The fixed housing of a prosthetic wrist's rotator, ten a year, ties motor, gear and output bearings to the forearm tube and carries 5 N m of twist and 3 N m of bending. From the gear ring's seat, positive toward the elbow, the neighbours are: the ring, 40 by 5 mm, with six M2.5 screws on 35 mm; the motor at +10.5, with a 40 mm spigot and six M2 screws on 49 mm at 15°; the tube, 53.4 mm inside and 57.5 outside, which ends at -13 and has M3 screws at -7 on three sides, 90° apart; and a flexing cup of 28 mm that reaches down to -17. A matched bearing pair, 42 mm across and 14 wide, starts at -22 against a hub's shoulder of 33 mm, and is nipped by a 59 mm clamp ring with a 0.8 mm shim and six M2.5 screws on 51 mm at 30°.

I turn one piece of 7075 aluminium and bore it from both ends, so that the tube, the gear and the bearings are located by the same part. The upper half is a spigot, 23.5 mm long and 0.04 mm smaller than the tube's bore. The tube's end meets a shoulder at -13, and three radial M3 threads hold it.

Below the shoulder the body grows to 59 mm, flush with the clamp ring. The bearing seat is 13.18 mm deep, so the pair stands 0.82 mm proud. I measure that stand-out with the pair in its seat and grind the shim 0.02 mm thinner, which sets the nip, and I need not hold hundredths on the seat's depth. The shoulder behind the bearings opens to 39 mm, which supports the outer race and leaves 3 mm round the hub's shoulder. A 30 mm bore clears the flexing cup. Two shallow grooves run round the outside.

The model, in build123d:

```python
"""Wrist carrier."""

from math import cos, radians, sin
from types import SimpleNamespace as Sizes
from build123d import *

PITCH = {2: 0.4, 2.5: 0.45, 3: 0.5, 4: 0.7, 5: 0.8}
LEAD_IN = 0.3
SLIP = 0.04
PRESS = 0.01
GEAR_11 = Sizes(size=11, ratio=100, torque=5, od=40, w=5, pcd=35, n=6, hole=2.9, screw=2.5, low=-17.2, pd=27.94, boss=17.5, boss_t=2.4, bore=7,
                boss_pcd=12.5, boss_hole=2.4, boss_screw=2, screw_l=8, top=8.6, hub=12.5, shaft=5, set=2, grams=(24, 10, 16))
GEAR_14 = Sizes(size=14, ratio=100, torque=7.8, od=50, w=6, pcd=44, n=6, hole=3.5, screw=3, low=-18.5, pd=35.56, boss=23, boss_t=3, bore=11,
                boss_pcd=17, boss_hole=3.5, boss_screw=3, screw_l=10, top=10, hub=14.6, shaft=6, set=3, grams=(45, 18, 27))
OUTPUT_BEARING = (30, 42, 7)
MOTOR_PCD = 49
MOTOR_CLOCK = 15
BEARING_TOP = -22
CARRIER_END = -36
CLAMP_PCD = 51
RACE_LIP = 39
HUMERAL = Sizes(name="Humeral", gear=GEAR_14, d=62, motor_z=13, seat=100.5, mount_end=-46.5, wiper=-90, swing=(-209, -79))  # 90 inward, 40 outward
PRONATOR = Sizes(name="Wrist", gear=GEAR_11, d=59, motor_z=10.5, seat=124, mount_end=-45.5, wiper=-135, swing=(-90, 90))
RACE_NIP = 0.02
SHIM_T = 0.8
SHIM_SEAT = CARRIER_END + SHIM_T
CARRIER_THREAD_L = 5
TUBE_BORE = 53.4
TUBE_END = 137
TUBE_SCREW_X = 131
DOWN = (Align.CENTER, Align.CENTER, Align.MAX)
X, Y, Z = Vector(1, 0, 0), Vector(0, 1, 0), Vector(0, 0, 1)


def at(x, y, z, way=Z, along=None):
    """A place whose own Z points that way."""
    return Location(Plane((x, y, z), x_dir=along, z_dir=way))


def polar(r, angle):
    return r * cos(radians(angle)), r * sin(radians(angle))


def bolt_circle(d, z, count=6, start=0, way=Z):
    return [at(*polar(d / 2, start + 360 * k / count), z, way) for k in range(count)]


def radial(r, angle, z):
    """A place on a round wall: Z points outward, Y up."""
    return Rot(0, 0, angle) * at(r, 0, z, X, Y)


def chamfered(section):
    """(radius, z) corners of a half section given as (diameter, z) or (diameter, z, chamfer)."""
    spots, out = [Vector(s[0] / 2, s[1]) for s in section], []
    for k, (s, p) in enumerate(zip(section, spots)):
        out += [p + (q - p).normalized() * s[2] for q in (spots[k - 1], spots[(k + 1) % len(spots)])] if len(s) > 2 else [p]
    return [(p.X, p.Y) for p in out]


def turned(section, mode=Mode.ADD):
    with BuildSketch(Plane.XZ) as half:
        with BuildLine():
            Polyline(*chamfered(section), close=True)
        make_face()
    revolve(half.sketch.faces(), Axis.Z, mode=mode)


def holes(places, d, depth, mode=Mode.SUBTRACT):
    with Locations(*places):
        Cylinder(d / 2, depth, align=DOWN, mode=mode)


def tapped(places, d, depth):
    """Blind threads, with the tap drill three pitches deeper."""
    holes(places, d, depth)
    holes(places, d - PITCH[d], depth + 3 * PITCH[d])


def motor_screws(z):
    return bolt_circle(MOTOR_PCD, z, 6, MOTOR_CLOCK)


def vee(d, z):
    """A groove that parts two rings, from below."""
    return [(d, z - 1.4), (d - 1.2, z - 0.3), (d - 1.2, z + 0.3), (d, z + 1.4)]


def carrier_section(r):
    """The output pair slides in and stands proud; the clamp ring bottoms on its shim and nips the outer rings. The inner rings are nipped on the hub, which closes the matched preload. The pair's load lines lie 24 apart."""
    g, bore, shoulder = r.gear, OUTPUT_BEARING[1] + PRESS, BEARING_TOP - RACE_NIP
    cup, step = round(g.pd + 2), r.seat - TUBE_END
    inside = [(g.od, 0), (cup, 0, LEAD_IN), (cup, -11), (RACE_LIP, -12), (RACE_LIP, shoulder), (bore, shoulder), (bore, SHIM_SEAT, LEAD_IN)]
    if r is HUMERAL:
        return [(r.d, SHIM_SEAT, 0.8), *vee(r.d, -12), (r.d, 3, 0.6), (g.od, 3, LEAD_IN), *inside]
    return [(r.d, SHIM_SEAT, 0.5), *vee(r.d, -30), *vee(r.d, -24), (r.d, step, 0.8), (TUBE_BORE - SLIP, step), (TUBE_BORE - SLIP, r.motor_z, LEAD_IN), (g.od, r.motor_z, LEAD_IN), *inside]


CARRIER_THREADS = [radial(TUBE_BORE / 2, 90 * k, PRONATOR.seat - TUBE_SCREW_X) for k in (-1, 0, 1)]

with BuildPart() as carrier:
    turned(carrier_section(PRONATOR))
    tapped(bolt_circle(GEAR_11.pcd, 0), 2.5, 6)
    tapped(motor_screws(PRONATOR.motor_z), 2, 6.5)
    tapped(bolt_circle(CLAMP_PCD, SHIM_SEAT, 6, 30, -Z), 2.5, 5)
    tapped(CARRIER_THREADS, 3, CARRIER_THREAD_L)

result = carrier.part
```
